- Job: the front part of the rail on which a 22 mm wide aluminium carrier slides along a steel deck, without grease.
- Datum: x back from the carrier's front face, z up from the deck. The carrier's underside is at z 10.
- Recesses in that underside, 1 mm deep and 10 wide: round at x 269; 1.5 mm longer at x 29, 109 and 189. Each has an M3 screw from below with a 7 mm washer.
- Drains of 5 mm above, at x 50, 146 and 242; nothing may collect.
- A rear rail meets this one at x 283.5 and enters the deck first.
- Deck guides: 18.4 apart, 2 high.
- A loader's wheel rises from below: module 1, 20°, 2.5 wide, centred 6 mm left of the middle, pitch line z 6.75. A tooth space is centred on the joint.
- Filled carrier 10 N; 4 to 40 °C.
- 1,000 needed yearly.

Dry sliding on steel and a row of fine teeth both point to moulded acetal. The runner is a channel open below, so drips fall through its 6.5 mm holes and the loader's wheel can rise into it.

Two skids, 18 mm over their outsides and 2.5 mm high, run between the guides with 0.2 mm a side. The flange above them clears the guides by 0.5 mm. The rack hangs from the 2 mm roof on the left, beside the screw heads, and its first tooth stands half a pitch from the joint.

Acetal outgrows aluminium by about 0.4 mm over 240 mm and 20 K. So the boss at x 269 has a round hole and fixes the runner; the other three have slots with 1.5 mm of travel. The end stops 0.5 mm short of the joint line, and small side tapers lead it in between the guides. The walls have 1 degree of draft.

CAD program (build123d, mm):

```python
"""Front runner; x runs back from its tip, which lies 5 in front of the carrier's front face, y to the left as seen from the front, z up from the deck."""

from math import pi, radians, tan
from build123d import *

LENGTH = 494
WIDTH = 22
STEP_LENGTH = 11
CHANNEL_LENGTH = 9.5
POCKETS, PITCH, FIRST_POCKET = 5, 96, 50
DRIP_HOLE = 6.5
RECESS_DEPTH = 1
POCKET_X = [FIRST_POCKET + PITCH * i for i in range(POCKETS)]
CHANNEL_X = LENGTH - STEP_LENGTH - CHANNEL_LENGTH
CLEARANCE_HOLE = 3.4
RUNNER_SCREW_PITCH, FROM_JOINT, FRONT_SCREWS, REAR_SCREWS = 80, 14.5, 4, 3
RUNNER_HEIGHT, RUNNER_DRAFT = 10, 1
RUNNER_FRONT = -5
RUNNER_JOINT = 283.5
JOINT_GAP = 1
NECK_WIDTH, FLANGE_THICK, SKID_WIDTH, SKID_HEIGHT = 20.4, 2, 18, 2.5
TAPER_LENGTH, TAPER_SIDE = 7, 2.5
JOINT_TAPER_LENGTH, JOINT_TAPER_SIDE = 2, 0.4
RUNNER_WALL, SKID_THICK, BOSS_D, ROOT_RADIUS = 2, 1.4, 9.8, 0.5
RACK_MODULE, RACK_WIDTH, PRESSURE_ANGLE, BACKLASH = 1, 3.8, 20, 0.1  # the loader's wheel rises into it from below
SLIP = 1.5  # the screw next to the joint places a runner; slots at the others let the acetal shrink and grow
CEILING = RUNNER_HEIGHT - RUNNER_WALL
RUNNER_SCREW_X = sorted(RUNNER_JOINT + way * (FROM_JOINT + RUNNER_SCREW_PITCH * i) for way, count in ((-1, FRONT_SCREWS), (1, REAR_SCREWS)) for i in range(count))
FIXED_X = [RUNNER_JOINT - FROM_JOINT, RUNNER_JOINT + FROM_JOINT]
SLOTTED_X = [x for x in RUNNER_SCREW_X if x not in FIXED_X]
CATCH_BACK = 3
RELIEF_X = CHANNEL_X + CATCH_BACK / 2  # a hole in the rear runner only


def runner_plan(length, width, outside=True):
    """Outline of a runner, on past the joint; its tip narrows and, outside, small tapers lead its joint end in between the deck's guides."""
    end = length + JOINT_TAPER_LENGTH
    half = [(0, width / 2 - TAPER_SIDE), (TAPER_LENGTH, width / 2)]
    half += [(length - JOINT_TAPER_LENGTH, width / 2), (end, width / 2 - 2 * JOINT_TAPER_SIDE)] if outside else [(end, width / 2)]
    return Polygon(*[(x, -y) for x, y in half], *reversed(half), align=None)


def on_runner(tip, places):
    """Those places along the body that lie over a runner, measured from its tip."""
    return [(abs(x - tip), 0) for x in places if (x < RUNNER_JOINT) == (tip < RUNNER_JOINT)]


tip = RUNNER_FRONT

span, far = abs(RUNNER_JOINT - tip), 1 if tip < RUNNER_JOINT else -1
length, inside, ledge = span - JOINT_GAP / 2, SKID_WIDTH - 2 * SKID_THICK, (WIDTH - NECK_WIDTH) / 2
tooth_pitch, lean, under_flange = pi * RACK_MODULE, RUNNER_HEIGHT * tan(radians(RUNNER_DRAFT)), Plane.XY.offset(SKID_HEIGHT)
with BuildPart() as tooth:
    with BuildSketch(Plane.XY.offset(CEILING)), Locations((0, far * inside / 2)):
        Rectangle(tooth_pitch / 2 + 2.5 * RACK_MODULE * tan(radians(PRESSURE_ANGLE)) - BACKLASH, 2 * RACK_WIDTH)
    extrude(amount=-2.25 * RACK_MODULE, taper=PRESSURE_ANGLE)
with BuildPart() as part:
    with BuildSketch(under_flange):
        runner_plan(length, WIDTH)
    extrude(amount=FLANGE_THICK, taper=RUNNER_DRAFT)
    extrude(part.faces().sort_by(Axis.Z)[-1], amount=ledge, taper=45)
    extrude(part.faces().sort_by(Axis.Z)[-1], amount=RUNNER_HEIGHT - SKID_HEIGHT - FLANGE_THICK - ledge, taper=RUNNER_DRAFT)
    # the skids run between the deck's guides
    with BuildSketch(under_flange):
        runner_plan(length, SKID_WIDTH)
    extrude(amount=-SKID_HEIGHT, taper=RUNNER_DRAFT)
    roots = part.edges().filter_by_position(Axis.Z, SKID_HEIGHT - 0.01, SKID_HEIGHT + 0.01)
    fillet([e for e in roots if 1 < e.center().X < length + 1 and abs(e.center().Y) < SKID_WIDTH / 2 + 0.1], ROOT_RADIUS)
    with BuildSketch(under_flange):
        runner_plan(length, inside, outside=False)
    extrude(amount=-SKID_HEIGHT, taper=-RUNNER_DRAFT, mode=Mode.SUBTRACT)
    # cored out from below, so that nothing collects in it; the rack on the far side keeps its pitch across the joint
    with BuildPart(mode=Mode.SUBTRACT) as room:
        with BuildSketch(under_flange) as plan:
            runner_plan(length, inside, outside=False)
            Rectangle(2 * (ledge + SKID_THICK), WIDTH, mode=Mode.SUBTRACT)
            fillet(plan.vertices().group_by(Axis.X)[0], 2 * ROOT_RADIUS)
        extrude(amount=CEILING - SKID_HEIGHT, taper=RUNNER_DRAFT)
        fillet(room.edges().group_by(Axis.Z)[-1], ROOT_RADIUS)
        with Locations(*[(span - tooth_pitch * (i + 0.5), 0) for i in range(int((span - TAPER_LENGTH) / tooth_pitch))]):
            add(tooth.part, mode=Mode.SUBTRACT)
    # the end at the joint leans back both ways from the parting
    with BuildSketch(Plane.XZ), Locations((length, SKID_HEIGHT)):
        Polygon((0, 0), (-lean, -RUNNER_HEIGHT), (TAPER_LENGTH, -RUNNER_HEIGHT), (TAPER_LENGTH, RUNNER_HEIGHT), (-lean, RUNNER_HEIGHT), align=None)
    extrude(amount=WIDTH, both=True, mode=Mode.SUBTRACT)
    # the bosses stand in the body's recesses
    with BuildSketch(Plane.XY.offset(RUNNER_HEIGHT)), Locations(*on_runner(tip, RUNNER_SCREW_X)):
        Circle(BOSS_D / 2)
    extrude(amount=RECESS_DEPTH, taper=RUNNER_DRAFT)
    with BuildSketch(Plane.XY.offset(RUNNER_HEIGHT + RECESS_DEPTH)):
        with Locations(*on_runner(tip, FIXED_X)):
            Circle(CLEARANCE_HOLE / 2)
        with Locations(*on_runner(tip, SLOTTED_X)):
            SlotCenterToCenter(SLIP, CLEARANCE_HOLE)
        with Locations(*on_runner(tip, [*POCKET_X, RELIEF_X])):
            Circle(DRIP_HOLE / 2)
    extrude(amount=-RECESS_DEPTH - RUNNER_WALL, taper=-RUNNER_DRAFT, mode=Mode.SUBTRACT)

result = part.part
```
